This piece joins a robot's neck to its frame and carries a loudspeaker housing on each side. Datum: the neck's upright axis and the piece's underside. On top sits a moulded bearing housing with screws at ±31 mm both ways and 3.9 mm pegs 33 mm left and right. A gear motor hangs below, 32 mm ahead, with a 7 mm boss and M3 holes 8.5 mm either side; its gear mesh depends on that distance. An optical home switch hangs below too, 20 mm behind the axis: its 6 x 6.6 mm fork reaches up through the piece, and its M2 screws, 9.5 mm either side, go into threads in the piece. Two uprights meet the underside at 50 mm left and right, 20 mm ahead and behind. The speaker housings' centres lie 90 mm out and 8 mm down, facing 21 degrees up and 9 degrees forward; their feet are 14 mm behind. Seen from each centre along the housing's face, M3 screws stand 30 mm either side and 2 mm up, and one 33 mm down; an 11.5 mm spout for the speaker's lead passes through the piece 12 mm down. Leads pass up the axis through a 16 mm tube. A 14 N push on the head acts 254 mm up. 2,000 a year.

Everything here hangs on one flat datum and two slanted ones, which suits a single bent sheet. I use 2 mm DC01 steel, laser cut, with two wings bent down by 69 degrees, then zinc plated. The bend lines are turned by 9 degrees, so one bend a side gives both angles.

The push makes 14 x 0.254 = 3.6 N m, or 58 N on each pair of housing screws, 62 mm apart. They stand 19 mm inside the uprights' screws. Over 60 mm of width that bends the sheet to about 28 MPa, so 2 mm is ample.

The motor's boss sits in a drilled 7.1 mm hole, which fixes the gear centres better than clearance holes would. One peg stands in a 4 mm hole and the other in a 5.5 mm slot, which takes up the moulding's shrinkage. A 20 mm hole clears the leads. Each wing has three holes for press-in nuts and one for the speaker's lead.

CAD program (CadQuery, mm):

```python
"""Shoulder plate."""

import math
import cadquery as cq

SHEET, BEND_R = 2, 2  # steel frame
CLEAR_M3 = 3.4
CLINCH_D = 4.2  # hole for an M3 self-clinching nut or standoff
MOTOR_SCREW = 8.5
MOTOR_SEAT = 7.1
TORSO_Y = 8
POD_X, POD_Z, POD_TILT, POD_TOE = 90, 215, 21, 9  # centre of a speaker housing; it leans in at the top and at the front
POD_DEPTH = 14  # from that centre back to the wing's outer face
POD_SCREWS = [(-30, 2), (30, 2), (0, -33)]
HEAD_SCREWS = [(50, -12), (50, 28)]
SHOULDER_Z = 223
WING_W, WING_L = 76, 56
SPEAKER_LEAD, SPOUT = -12, (8.5, 11.5)  # the bore of the spout passes the speaker's plug
PAN_MODULE, PAN_TEETH, PAN_PINION = 0.8, 60, 20
PAN_CENTRES = PAN_MODULE * (PAN_TEETH + PAN_PINION) / 2
VANE_R = 20
SPINDLE_BORE = 16
NECK_POST = 31
NECK_PEG = 33
PEG_HOLE, PEG_SLOT = 4, 5.5  # one peg stands in a hole, the other in a slot that takes up the bearing housing's shrinkage
HOME_SCREW = 9.5
SIDES = (-1, 1)


def sin(degrees):
    return math.sin(math.radians(degrees))


def cos(degrees):
    return math.cos(math.radians(degrees))


def pod(side):
    """The place of a speaker housing, seen from the shoulder plate: z points out of it, y up along it."""
    return cq.Plane(
        origin=(side * POD_X, 0, POD_Z - SHOULDER_Z),
        xDir=(sin(POD_TOE), side * cos(POD_TOE), 0),
        normal=(side * cos(POD_TILT) * cos(POD_TOE), -cos(POD_TILT) * sin(POD_TOE), sin(POD_TILT)),
    )


def shaped(*corners):
    """A flat sheet with an outline through (x, y) and (x, y, radius of that corner)."""
    sheet = cq.Workplane("XY").polyline([c[:2] for c in corners]).close().extrude(SHEET)
    for x, y, *radius in corners:
        if radius:
            sheet = sheet.edges(cq.selectors.NearestToPointSelector((x, y, SHEET / 2))).fillet(radius[0])
    return sheet


def both_sides(*corners):
    """The corners of an outline's right half, and their mirror images."""
    return [*corners, *[(-c[0], *c[1:]) for c in corners[::-1]]]


back = (POD_DEPTH + SHEET + BEND_R + (SHOULDER_Z - BEND_R - POD_Z) * sin(POD_TILT)) / cos(POD_TILT)
x, y = POD_X - back * cos(POD_TOE), back * sin(POD_TOE)  # where a wing's bend begins
ends = [(x + way * WING_W / 2 * sin(POD_TOE), y + way * WING_W / 2 * cos(POD_TOE)) for way in SIDES]

# a wing, folded down from the sheet's edge at the origin and running out toward y
fold = 90 - POD_TILT
bend = (
    cq.Workplane("XZ")
    .moveTo(0, SHEET / 2)
    .rect(WING_W, SHEET)
    .revolve(fold, (0, -BEND_R), (-1, -BEND_R))
)
wing = (
    shaped(*both_sides((WING_W / 2, 0), (WING_W / 2, 20, 6), (9, WING_L, 6)))
    .rotate((0, 0, -BEND_R), (-1, 0, -BEND_R), fold)
    .union(bend)
)

plate = (
    shaped(*both_sides((10, -PAN_CENTRES - 14, 5), (17, -NECK_POST - 6, 4), (48, -NECK_POST - 6, 6), *ends))
    .pushPoints([(0, 0)])
    .circle(SPINDLE_BORE / 2 + 2)
    .cutBlind(SHEET)
    .pushPoints([(-HOME_SCREW, VANE_R), (HOME_SCREW, VANE_R)])  # M2
    .circle(1)
    .cutBlind(SHEET)
    .pushPoints([(0, -PAN_CENTRES)])
    .circle(MOTOR_SEAT / 2)
    .cutBlind(SHEET)
    .pushPoints([(-NECK_PEG, 0)])
    .circle(PEG_HOLE / 2)
    .cutBlind(SHEET)
    .pushPoints([(NECK_PEG, 0)])
    .slot2D(PEG_SLOT, PEG_HOLE)
    .cutBlind(SHEET)
    .rarray(2 * NECK_POST, 2 * NECK_POST, 2, 2)
    .circle(CLEAR_M3 / 2)
    .cutBlind(SHEET)
    .pushPoints(
        [(side * MOTOR_SCREW, -PAN_CENTRES) for side in SIDES]
        + [(side * u, v - TORSO_Y) for side in SIDES for u, v in HEAD_SCREWS]
    )
    .circle(CLEAR_M3 / 2)
    .cutBlind(SHEET)
)

# for the fork of the home switch
fork = cq.Workplane("XY").box(6.4, 7.4, 3 * SHEET).edges("|Z").fillet(0.5).translate((0, VANE_R, 0))
plate = plate.cut(fork)

for side in SIDES:
    plate = plate.union(wing.rotate((0, 0, 0), (0, 0, 1), -side * (90 + POD_TOE)).translate((side * x, y, 0)))
    screws = (
        cq.Workplane(pod(side))
        .workplane(offset=-POD_DEPTH - 1)
        .pushPoints(POD_SCREWS)
        .circle(CLINCH_D / 2)
        .extrude(1.5, both=True)
    )
    spout = (
        cq.Workplane(pod(side))
        .workplane(offset=-POD_DEPTH)
        .center(0, SPEAKER_LEAD)
        .circle((SPOUT[1] + 1) / 2)
        .extrude(4, both=True)
    )
    plate = plate.cut(screws).cut(spout)

result = plate
```
